Stacks of board rolling onto one of our conveyors have to be kept in line along one side. Design the bar they rub against; 12 a year.

Datum: the conveyor's middle and the roller tops. The bar is carried on four M16 threaded rods, 35 mm above the roller tops, at -1,400, -530, 320 and 1,180 mm along the conveyor. The rods enter it from behind by 16 mm and set its distance from the rail, so fitters will shift it by hand. Stacks are 2,770 long and weigh 1.8 t. One that runs in askew can push with 1.8 kN anywhere along the bar. It must not touch the rollers or leave rust or paint on the boards' edges.

Boards rub along this bar, so paint would wear off onto them. Anodised aluminium 6061-T6 avoids that. At 3,000 mm it weighs 12 kg, where steel would weigh 35, so a fitter can shift it alone.

The section is flat bar, 30 x 50 mm, standing upright. Centred on the rods, it runs from 10 to 60 mm above the rollers, so it meets the lowest boards of a stack.

Between rods up to 870 mm apart, 1.8 kN gives at most 52 MPa. The worst place is the rear end, which overhangs its last rod by 320 mm. With the section reduced by the full hole, that is 113 MPa, less than half the 240 MPa at which 6061-T6 yields.

Four M16 threads, 18 mm deep, take the rods. With the drill's run-out they end 6 mm short of the rubbing face. The drill's point, which isn't drawn, goes another 4 mm, so the face stays unbroken with just under 2 mm behind it. The bar is sawn, bevelled on the mill, then drilled and tapped in a jig.

At the front end, where stacks roll in, the rubbing face has a bevel, 20 mm deep over the first 80 mm. Against a square end, any corner that stands out past the rubbing face would butt instead of sliding along; the bevel leads in one that stands out by up to 20 mm. It ends 12 mm short of the first thread. The tip is still 10 mm thick, and 1.8 kN on it gives at most 22 MPa in the bevelled length.

The part in CadQuery (millimetres):

```python
"""Guide bar. The origin is its own middle, 35 above the roller tops; z runs along the conveyor to the rear, x toward the boards, and y is vertical."""

import cadquery as cq

PITCH = {3: 0.5, 4: 0.7, 5: 0.8, 6: 1, 8: 1.25, 10: 1.5, 12: 1.75, 14: 2, 16: 2, 18: 1, 20: 2.5, 9.73: 0.907, 13.16: 1.337, 20.96: 1.814}
G18, G14, G12 = 9.73, 13.16, 20.96  # ISO 228 pipe threads G1/8, G1/4, G1/2
CORE = {3: 2.5, 4: 3.3, 5: 4.2, 6: 5, 8: 6.8, 10: 8.5, 12: 10.2, 14: 12, 16: 14, 18: 17, 20: 17.5, G18: 8.8, G14: 11.8, G12: 19}
GUIDE_BAR = (30, 50, 3000)
GUIDE_BAR_YS = (-1400, -530, 320, 1180)
GUIDE_BEVEL = (20, 80)  # depth and length of the bevel that leads stacks in


def holes(plane, d, points, depth):
    return cq.Workplane(plane).pushPoints(points).circle(d / 2).extrude(depth)


def tapped_holes(plane, d, points, depth):
    """Blind threads, drilled three pitches deeper."""
    return holes(plane, d, points, depth).union(holes(plane, CORE[d], points, depth + 3 * PITCH[d]))


(deep, long), face, front = GUIDE_BEVEL, GUIDE_BAR[0] / 2, -GUIDE_BAR[2] / 2
back = cq.Plane.named("YZ", origin=(-face, 0, 0))
bevel = (
    cq.Workplane("XZ")
    .polyline([(face, front), (face, front + long), (face - deep, front)])
    .close()
    .extrude(GUIDE_BAR[1] / 2, both=True)
)

result = (
    cq.Workplane("XY")
    .box(*GUIDE_BAR)
    .cut(tapped_holes(back, 16, [(0, y) for y in GUIDE_BAR_YS], 18))
    .cut(bevel)
)
```
